Inside a lamp burner, two toothed wheels on a shaft move the wick. We need something to shut their chamber off from the flame above and to keep the shaft down in its bearings.

Datum: burner axis, z = 0 at the burner's seat. The chamber is a round cup with a 36.0 mm bore, which narrows below about z = 2.2. A flat plate closes it at z = 12.4 and can press the part down. The shaft runs along x at y = 5.25, z = 4.6, and already lies in notches of the cup's wall that are open upward. It is 3 mm thick at the +x wall and 2.2 mm at the -x wall, where its 3 mm shoulder stands at x = -16. The wheels are 10 mm across. A wick tube, 23.2 × 3.4 mm with round ends, passes up the middle, with a 2 mm vent tube against its front at y = -2.7.

It lives in warm oil. Yearly need: 50,000.

Both jobs fit one plain inverted cup. Its top closes the chamber, and its wall carries notches open downward that come over the shaft and complete the two bearings. It drops straight in after the shaft and needs no fastening: it stands where the chamber narrows, and the plate holds it from above.

It is drawn in one stage from 0.4 mm brass, 35.8 mm across and 10.2 mm high, with a 1.2 mm corner. That leaves 0.1 mm a side in the bore, so the notches line up with those below. They are 3.15 and 2.35 mm wide, which gives the shaft 0.15 mm of play. The smaller notch leaves metal beside the journal for the 3 mm shoulder to run against.

The underside of the top is at z = 12.0, 2.4 mm above the wheels. One opening takes both tubes with 0.1 mm of clearance round them. Openings and notches are cut after drawing, so they stay true.

The model, in CadQuery:

```python
"""Cover."""

import cadquery as cq

SHEET = 0.4
BASE_R = 18.4
BASE_RIM = 12.4
COVER_R, COVER_RIM, COVER_CORNER = BASE_R - SHEET - 0.1, 2.2, 1.2  # it stands on the base's shoulder, under the air plate
FIT = 0.2  # play of the wick tube and the vent in their opening
WICK_W = 22
WICK_T = 2.5
TUBE_W, TUBE_T = WICK_W + 2 * SHEET + 0.4, WICK_T + 2 * SHEET + 0.1
VENT_D = 2
VENT_Y = -(TUBE_T + VENT_D) / 2
WHEEL_D = 10
WHEEL_BITE = 1
SHAFT_D = 3
SHAFT_Z = 4.6
SHAFT_Y = (WICK_T + WHEEL_D) / 2 - WHEEL_BITE
JOURNAL_D = 2.2
NOTCH_PLAY = 0.15


def tube_opening():
    """The opening for wick tube and vent."""
    tube = cq.Workplane("XY").slot2D(TUBE_W + FIT, TUBE_T + FIT).extrude(BASE_RIM)
    vent = (
        cq.Workplane("XY")
        .center(0, VENT_Y / 2)
        .slot2D(abs(VENT_Y) + VENT_D + FIT, VENT_D + FIT, 90)
        .extrude(BASE_RIM)
    )
    return tube.union(vent)


def shaft_notch(journal_d, length):
    """Half of a bearing of the shaft, open downward."""
    width = journal_d + NOTCH_PLAY
    return (
        cq.Workplane("YZ")
        .center(SHAFT_Y, SHAFT_Z - BASE_RIM / 2)
        .slot2D(BASE_RIM + width, width, 90)
        .extrude(length)
    )


cover = (
    cq.Workplane("XY", origin=(0, 0, COVER_RIM))
    .circle(COVER_R)
    .extrude(BASE_RIM - COVER_RIM)
    .faces(">Z")
    .edges()
    .fillet(COVER_CORNER)
    .faces("<Z")
    .shell(-SHEET)
    .cut(tube_opening())
    .cut(shaft_notch(SHAFT_D, COVER_R))
    .cut(shaft_notch(JOURNAL_D, -COVER_R))
)

result = cover
```
